We need the inner half of the skin on a humanoid's right thigh, three a year. Heights and distances forward and back are from the knee's axis, sideways distances from the robot's middle plane. Four lugs, 4 mm thick and centred 94 out, have 3.4 mm holes at 317 up/44 forward, 313 up/50 back, 60 up/37 forward and 90 up/33 back. The outer half meets yours in the lugs' plane; there the thigh reaches about 52 forward and 53 back at 55 up, 60 and 62 at 120, 64 and 69 at 200, and 66 and 73 at 320. The knee's 66 mm drive, 80 to 139 out, must stay free. So must the shin's plate on its inner face, which reaches 24 above the axis and, with its screws' heads, in to 70 out. The shin folds back by 120°. As the thigh swings, the pelvis needs the space within 38 of the middle plane above 320, from 32 forward to the rear. The hip roll drive, also 66 across, must stay free too: its axis runs fore and aft, 56 out and 390 up, and it lies from 38 to 97 back. The thigh swings back towards it by up to 30°, about an axis 390 straight above the knee's. The other thigh mirrors this one. Only hands and knocks load it.

A double-curved skin at three a year is a job for powder printing, in PA12, painted afterwards. The wall is 3 mm, and the edge stops 0.25 short of the lugs' plane, so the halves meet with a 0.5 gap.

Four columns, 9.5 across, reach from the skin to the lugs. The screws' heads sink into them from this side, on 3 mm of material, and draw the outer half and the lugs together.

The openings follow the motion. The lower edge lies 23 to 25 above the knee's axis in front and climbs steeply behind, where the folding shin comes up. Behind the knee this cut leaves the skin at a flat angle, so its feather edge is taken back to a land of about 1 mm. The top is scooped out for the pelvis, and the upper rear is cut away for the hip roll drive. A rounded window, 24 wide and 128 long, opens the inner face.

CAD program (CadQuery, mm):

```python
"""Right thigh inner shell. z = 0 is the ground, 555 below the knee's axis; x = 0 is the robot's middle plane, and -y is forward. It is drawn as the left one and mirrored at the end."""

import math
import cadquery as cq


def polar(radius, angle):
    return radius * math.cos(math.radians(angle)), radius * math.sin(math.radians(angle))


KNEE_Z = 555
WALL = 3
SEAM = 0.5
LUG_T = 4
BOSS_D = 9.5
SEAT_T = 3
THIGH_ROWS = [(562, 70, 166, -50, 50, 3.2), (610, 66, 168, -54, 55, 3), (675, 51, 170, -60, 62, 2.8), (755, 38, 171, -64, 69, 2.7), (815, 25, 170, -66, 72, 2.7),
              (875, 14, 167, -66, 73, 2.7), (945, 14, 161, -64, 70, 2.7), (1020, 14, 153, -59, 62, 2.7)]
CLEAR_D, HEAD_D = 3.4, 5.5
THIGH_SEAM = 94
THIGH_SCREWS = [(-44, 872), (50, 868), (-37, 615), (33, 645)]
THIGH_TOP = [(0, 889), (52, 884, 120), (118, 915, 90), (143, 985, 150), (143, 1040), (0, 1040)]
THIGH_BACK = [(18, 1040), (44, 985, 80), (52, 915, 60), (62, 858, 20), (100, 846), (100, 1040)]  # room for the hip roll drive
THIGH_SCOOP = [(-54, 894), (-32, 870, 30), (70, 870), (70, 894)]  # room for the pelvis
THIGH_WINDOW = ((-10, 802), (-6, 698), 24)  # in the inner side
THIGH_LAND, THIGH_LAND_Y = [(76, 644), (89, 663, 30), (136, 663, 36), (150, 646)], (42, 70)


def outline(workplane, points):
    """A closed outline through corners (u, v) or (u, v, radius); the first and the last are sharp."""
    sketch = workplane.moveTo(*points[0])
    for before, point, after in zip(points, points[1:], points[2:]):
        if len(point) == 2:
            sketch = sketch.lineTo(*point)
            continue
        at, radius = cq.Vector(*point[:2]), point[2]
        a, b = ((cq.Vector(*p[:2]) - at).normalized() for p in (before, after))
        half = math.acos(max(-1, min(1, a.dot(b)))) / 2
        reach = radius / math.tan(half)
        start, end = at + a * reach, at + b * reach
        middle = at + (a + b).normalized() * (radius / math.sin(half) - radius)
        sketch = sketch.lineTo(start.x, start.y).threePointArc((middle.x, middle.y), (end.x, end.y))
    return sketch.lineTo(*points[-1]).close()


def section(z, x0, x1, y0, y1, n):
    """A rounded outline at height z, as two splines that meet at its sides."""
    middle, edges = cq.Vector((x0 + x1) / 2, (y0 + y1) / 2, z), []
    full = lambda v: math.copysign(abs(round(v, 12)) ** (2 / n), v)
    for first in (0, 180):
        fine = [middle + cq.Vector(full(c) * (x1 - x0) / 2, full(s) * (y1 - y0) / 2, 0) for c, s in (polar(1, first + k * 0.45) for k in range(401))]
        run = [0]
        for a, b in zip(fine, fine[1:]):
            run.append(run[-1] + (b - a).Length)
        points, i = [fine[0]], 0
        for k in range(1, 14):
            s = run[-1] * k / 14
            while run[i + 1] <= s:
                i += 1
            points.append(fine[i] + (fine[i + 1] - fine[i]) * ((s - run[i]) / (run[i + 1] - run[i])))
        points.append(fine[-1])
        tangents = [cq.Vector(*polar(run[-1] / 14, first + turn), 0) for turn in (90, 270)]
        edges.append(cq.Edge.makeSpline(points, tangents=tangents, parameters=list(range(15)), scale=False))
    return cq.Wire.assembleEdges(edges)


def even(rows):
    """Rows at even steps, on curves that pass through the given ones and never overshoot them."""
    steps = [math.hypot(b[0] - a[0], max(abs(v - u) for u, v in zip(a[1:5], b[1:5]))) for a, b in zip(rows, rows[1:])]
    rates = [[(v - u) / h for u, v in zip(a, b)] for a, b, h in zip(rows, rows[1:], steps)]
    slopes = [rates[0], *([2 * p * q / (p + q) if p * q > 0 else 0 for p, q in zip(a, b)] for a, b in zip(rates, rates[1:])), rates[-1]]
    out, count = [], 2 * len(rows) + 2
    for i in range(count):
        s, k = i * sum(steps) / (count - 1), 0
        while k < len(steps) - 1 and s > steps[k]:
            s, k = s - steps[k], k + 1
        t, h = s / steps[k], steps[k]
        out.append([(1 + 2 * t) * (1 - t) ** 2 * a + t * (1 - t) ** 2 * h * p + t * t * (3 - 2 * t) * b + t * t * (t - 1) * h * q for a, b, p, q in zip(rows[k], rows[k + 1], slopes[k], slopes[k + 1])])
    return out


def body(rows, wall=0.0):
    """A smooth solid through the rows. With a wall it is the room inside, which runs out at the bottom and at the top."""
    rows, inward = even(rows), (1, -1, 1, -1)
    if wall:
        inner = []
        for k, row in enumerate(rows):
            a, b = rows[max(k - 1, 0)], rows[min(k + 1, len(rows) - 1)]
            leans = [(b[i] - a[i]) * way / (b[0] - a[0]) for i, way in enumerate(inward, 1)]
            drop = wall * math.sin(math.atan(sum(leans) / 4))
            inner.append([row[0] - drop, *(row[i] + way * (wall * math.hypot(1, lean) - lean * drop) for i, (way, lean) in enumerate(zip(inward, leans), 1)), row[5]])
        inner[0][0] = rows[0][0] - 1
        inner[-1][0] = rows[-1][0] + 1
        rows = inner
    return cq.Workplane(obj=cq.Solid.makeLoft([section(*row) for row in rows]))


# The hollow of the shell, with its bosses left standing
bosses = cq.Workplane("YZ", origin=(THIGH_SEAM - LUG_T / 2, 0, 0)).pushPoints(THIGH_SCREWS).circle(BOSS_D / 2).extrude(-200)
room = body(THIGH_ROWS, WALL).cut(bosses)
shell = body(THIGH_ROWS).cut(room)

# Top, back and pelvis clearance
shell = shell.cut(outline(cq.Workplane("XZ"), THIGH_TOP).extrude(100, both=True))
shell = shell.cut(outline(cq.Workplane("YZ"), THIGH_BACK).extrude(200))
shell = shell.cut(outline(cq.Workplane("YZ"), THIGH_SCOOP).extrude(40))

# Knee
knee = [(-80, KNEE_Z + 21), (-24, KNEE_Z + 24, 60), (12, KNEE_Z + 25, 12), (80, KNEE_Z + 146), (80, 500), (-80, 500)]
shell = shell.cut(outline(cq.Workplane("YZ"), knee).extrude(200))

# Land at the back
y0, y1 = THIGH_LAND_Y
shell = shell.cut(outline(cq.Workplane("XZ", origin=(0, y0, 0)), THIGH_LAND).extrude(y0 - y1))

# Window
(ay, az), (by, bz), width = THIGH_WINDOW
window = (
    cq.Workplane("YZ")
    .center((ay + by) / 2, (az + bz) / 2)
    .slot2D(math.hypot(by - ay, bz - az) + width, width, math.degrees(math.atan2(bz - az, by - ay)))
    .extrude(THIGH_SEAM - 20)
)
shell = shell.cut(window)

# Screw holes, with room for the heads
seat = cq.Workplane("YZ", origin=(THIGH_SEAM - LUG_T / 2 - SEAT_T, 0, 0)).pushPoints(THIGH_SCREWS)
shell = shell.cut(seat.circle((HEAD_D + 0.9) / 2).extrude(-195))
shell = shell.cut(seat.circle(CLEAR_D / 2).extrude(LUG_T / 2 + SEAT_T))

# The inner half
inner_side = cq.Workplane("YZ", origin=(THIGH_SEAM - SEAM / 2, 0, 0)).rect(800, 4000).extrude(-400)
result = shell.intersect(inner_side).mirror("YZ")
```
